- Job: stands a palletizer's 2.9 m column on its base and lets the two be parted.
- Datum: the column's axis.
- Above: a square steel tube, 254 mm outside, 238.1 mm bore, with 7.9 mm inner corner radii.
- Below: a flat steel pad, 500 mm square with 30 mm corners. It has twelve M16 threads on a 380 mm square, four to a side, 126.7 mm apart.
- A counterweight 235.2 mm across is pushed into the tube from below, through this part, while the column lies down.
- Load: about 5 kN of weight, and a tilting moment of 2 kN m in any direction.
- Tilt here is magnified at the end of a 1.9 m arm, so stiffness counts.
- Indoors, with card dust.
- 60 a year.

The part has to pass 2 kN m from tube to pad and still leave the tube's mouth open. It is a 15.88 mm S235 plate, laser-cut with its holes, welded to the tube and painted.

The outline follows the pad: 500 mm square with 30 mm corners. The opening repeats the tube's bore, 238.1 mm with 7.9 mm corners, so the counterweight passes with about 1.5 mm a side.

Twelve 17.5 mm holes clear the M16 screws. One row of four, 380 mm from the opposite row, takes 2,000 / 0.38 / 4 = 1.3 kN a screw. The screws stand 63 mm outside the tube, which leaves room for a key. Over that lever, a 126.7 mm strip of plate sees 1,300 x 63 / 5,325 = 15 MPa. The thickness is there for stiffness, not strength.

The model, in build123d:

```python
"""Foot flange."""

from collections import namedtuple
from math import radians, tan
from build123d import *

FOOT, FOOT_R, FOOT_T, FOOT_BOLTS = 500, 30, 15.88, 380
COLUMN = 254
COLUMN_WALL = 7.94
Z = Vector(0, 0, 1)
CLEAR = {3: 3.4, 4: 4.5, 5: 5.5, 6: 6.6, 8: 9, 10: 11, 12: 13.5, 16: 17.5}
Drilled = namedtuple("Drilled", "at along d depth pitch blind sink reamed", defaults=(0, False, 0, False))


def plain(d, depth, along, points, **more):
    return [Drilled(Vector(p), along, d, depth, **more) for p in points]


def core_of(hole):
    """Diameter and depth of the drilled hole: a blind thread is drilled three pitches deeper."""
    return round(hole.d - hole.pitch + 1e-3, 1) if hole.pitch else hole.d, hole.depth + 3 * hole.pitch * hole.blind


def drill(holes):
    """Takes the holes out of the part that is being built."""
    cutters = []
    for hole in holes:
        mouth, (core, deep) = Plane(hole.at, z_dir=hole.along), core_of(hole)
        side = [(0, 0), (hole.sink / 2, 0), (hole.d / 2, (hole.sink - hole.d) / 2)] if hole.sink else [(0, 0), (hole.d / 2, 0)]
        side += [(hole.d / 2, hole.depth)] + [(core / 2, hole.depth), (core / 2, deep)] * (deep > hole.depth)
        side += [(0, deep + hole.blind * core / 2 / tan(radians(59)))]
        cutters.append(mouth * Solid.revolve(Face(Wire.make_polygon([(r, 0, z) for r, z in side])), 360, Axis.Z))
    add(cutters, mode=Mode.SUBTRACT)


def level(points, z):
    return [(x, y, z) for x, y in points]


FOOT_POINTS = [(FOOT_BOLTS * (i / 3 - 0.5), FOOT_BOLTS * (j / 3 - 0.5)) for i in range(4) for j in range(4) if {i, j} & {0, 3}]
FOOT_HOLES = plain(CLEAR[16], FOOT_T, -Z, level(FOOT_POINTS, FOOT_T))

with BuildPart() as flange:
    with BuildSketch():
        RectangleRounded(FOOT, FOOT, FOOT_R)
        RectangleRounded(COLUMN - 2 * COLUMN_WALL, COLUMN - 2 * COLUMN_WALL, COLUMN_WALL, mode=Mode.SUBTRACT)  # the counterweight goes in here
    extrude(amount=FOOT_T)
    drill(FOOT_HOLES)

result = flange.part
```
